This is the magnetic part of a cage rotor for a four-pole, 50 Hz motor.

It turns inside a stator of 75 bore and 80 length with 24 slots; the air gap must be 0.25 to 0.30 a side. It sits on a shaft seat of 26.04 diameter, as long as the stator, and passes up to 13 N m to it by grip alone. An aluminium cage is cast through it: conductors of at least 1,000 mm² in total, joined by end rings that cover radii 18 to 36.8. The metal needs passages at least 2.5 wide to run.

The motor should start without sticking at stator teeth. The stator sheets, 0.5 thick, are punched in our own press, and 3,000 rotors are wanted yearly.

Alternating flux calls for thin sheets, and the disc punched out of the stator's bore is free material, so the rotor uses the same 0.5 M400-50A, stamped, interlocked and stacked 80 long. It is ground to 74.5 outside, a gap of 0.25.

There are 22 closed slots, a different number from the stator's 24, twisted by 15°, one stator slot, so that no bar lines up with a tooth all along. Each is pear-shaped, 2.5 wide at the bottom and 5 at the top. That gives 50 mm² a bar, 1,095 in all, and keeps at least 4.3 of iron between bars. A bridge of 0.75, one and a half sheets, closes each slot outside and holds the molten metal in.

The 26.00 bore is 0.04 tight on the shaft. As a ring out to the slots it would grip with some 800 N m, far above 13. Warmed by 180 K it opens 0.056 and slips on.

CAD program (FreeCAD, mm):

```python
"""Rotor core."""

import FreeCAD as App
import Part
from FreeCAD import Vector

CORE_L = 80
BORE_D = 75
AIR_GAP = 0.25
ROTOR_D = BORE_D - 2 * AIR_GAP
SLOTS = 24
BARS, BAR_R, BAR_D, SKEW, ROTOR_BORE = 22, (24, 34), (2.5, 5), 360 / SLOTS, 26


def ring(bore, outside, height):
    return Part.makeCylinder(outside / 2, height).cut(Part.makeCylinder(bore / 2, height))


def rotor_bars():
    """The pear-shaped bars, skewed by one stator slot."""
    (r0, r1), (w0, w1) = BAR_R, (d / 2 for d in BAR_D)
    section = Part.Wire([
        Part.Arc(Vector(r1, -w1, 0), Vector(r1 + w1, 0, 0), Vector(r1, w1, 0)).toShape(),
        Part.makeLine(Vector(r1, w1, 0), Vector(r0, w0, 0)),
        Part.Arc(Vector(r0, w0, 0), Vector(r0 - w0, 0, 0), Vector(r0, -w0, 0)).toShape(),
        Part.makeLine(Vector(r0, -w0, 0), Vector(r1, -w1, 0)),
    ])

    # Sweep straight up the axis, with a helix to turn the section
    spine = Part.Wire([Part.makeLine(Vector(0, 0, 0), Vector(0, 0, CORE_L))])
    helix = Part.Wire(Part.makeHelix(CORE_L * 360 / SKEW, CORE_L, r1).Edges)
    sweep = Part.BRepOffsetAPI.MakePipeShell(spine)
    sweep.setAuxiliarySpine(helix, True, False)
    sweep.add(section)
    sweep.build()
    sweep.makeSolid()
    bar = sweep.shape()
    return [bar.rotated(Vector(0, 0, 0), Vector(0, 0, 1), 360 * k / BARS) for k in range(BARS)]


bore = ROTOR_BORE
outside = ROTOR_D

core = ring(bore, outside, CORE_L).cut(rotor_bars())

result = core
Part.show(result)
```
